Each side of a bench-top 3D printer's frame needs two horizontal beams, one at the bottom and one at gantry height, 400 a year in all. A beam spans 480 mm between two uprights of 30 mm slotted profile (slot 8), and its joints must be tightened from the frame's outer side and carry protective earth. A 30 mm square post butts against its top or underside, with its axis 30 mm from the front upright; the post's M8 end screw has a head 14 mm across and 4.4 mm high that must lie inside the beam and be tightened with a 5 mm key from the beam's far side. The upper beam also carries a guide rail along its top, with a moving load of 15 N, and should sag by less than 0.05 mm.

The rail and the hidden screw head both want a slot, so I use the same 30 mm profile as the uprights, in 6063-T6, sawn to 480 mm. The slot is 16.5 mm wide inside and takes the 14 mm head.

Stiffness is ample: 15 N in the middle gives 15 × 480³ / (48 × 69,000 × 29,000) = 0.02 mm.

Each end takes a quick connector. Its barrel needs an 11 mm hole, 23 mm deep and 17.5 mm from the end, open toward the outside where the key comes in. Its anchor lies in the 6.8 mm core bore, so the ends need no thread. The holes are drilled after anodising, which leaves bare metal for the earth path.

A 6.5 mm hole goes right through, 30 mm from the front end. It lets the 5 mm key reach the post's screw from the far side.

The model, in build123d:

```python
"""Side member."""

from functools import cache
from build123d import *

PROFILE = 30                                    # 3030 profile, slot 8
SLOT = [(4.1, 15), (4.1, 12.8), (8.25, 12.8), (8.25, 9.8), (4.45, 6)]      # one flank of a slot
CORE_BORE, CORNER_BORE, CORNER_BORE_AT, PROFILE_R = 6.8, 4.2, 11.6, 2
DEPTH = 540
HALF = PROFILE / 2
END_Y = DEPTH / 2 - HALF
IN_Y = END_Y - HALF
CONNECTOR_AT = 17.5
CONNECTOR_D = 11
CONNECTOR_DEPTH = 23
CORE_THREAD = 8
CORE_TAP = 25
KEY_HOLE = 6.5
Z_FRONT_Y = -210
CUT = Mode.SUBTRACT
AXES = {"X": (Plane.YZ, (1, 0, 0), 1), "Y": (Plane.XZ, (0, 1, 0), -1), "Z": (Plane.XY, (0, 0, 1), 1)}


def both(size):
    return -size / 2, size / 2


def corners(a, b=None, at=(0, 0)):
    """Four points on a rectangle."""
    return [(at[0] + u, at[1] + v) for u in both(a) for v in both(b or a)]


def mirrored(points):
    """Closes a half outline about u = 0."""
    return points + [(-u, v) for u, v in reversed(points)]


def push(sketch, axis, span, mode=Mode.ADD):
    """Extrudes a sketch along an axis. Its u, v are y, z for X; x, z for Y; x, y for Z."""
    plane, way, sense = AXES[axis]
    return extrude(plane.offset(sense * min(span)) * sketch, amount=max(span) - min(span), dir=way, mode=mode)


def rods(axis, points, d, span, mode=Mode.ADD):
    with BuildSketch() as circles:
        with Locations(*points):
            Circle(d / 2)
    return push(circles.sketch, axis, span, mode)


def bores(axis, points, d, span):
    return rods(axis, points, d, span, CUT)


def profile_section():
    outline, face = [], [(HALF, HALF)] + mirrored(SLOT)
    for _ in range(4):
        outline += face
        face = [(-y, x) for x, y in face]
    with BuildSketch() as section:
        Polygon(*outline, align=None)
        fillet(section.vertices().filter_by(lambda v: abs(v.X) == abs(v.Y)), PROFILE_R)
        Circle(CORE_BORE / 2, mode=CUT)
        with Locations(*corners(2 * CORNER_BORE_AT)):
            Circle(CORNER_BORE / 2, mode=CUT)
    return section.sketch


def make_profile(length, tapped_ends=(), key_holes=()):
    """Runs along z. Its core is tapped, or else it has a hole for a connector at each end, open toward +x."""
    with BuildPart() as member:
        extrude(profile_section(), amount=length)
        for z in tapped_ends:
            bores("Z", [(0, 0)], CORE_THREAD, (z - CORE_TAP, z + CORE_TAP))
        if not tapped_ends:
            bores("X", [(0, CONNECTOR_AT), (0, length - CONNECTOR_AT)], CONNECTOR_D, (HALF - CONNECTOR_DEPTH, HALF))
        for z in key_holes:
            bores("Y", [(0, z)], KEY_HOLE, both(PROFILE))
    return member.part


@cache
def make_side_member():
    return make_profile(2 * IN_Y, key_holes=[IN_Y + Z_FRONT_Y])


result = make_side_member()
```
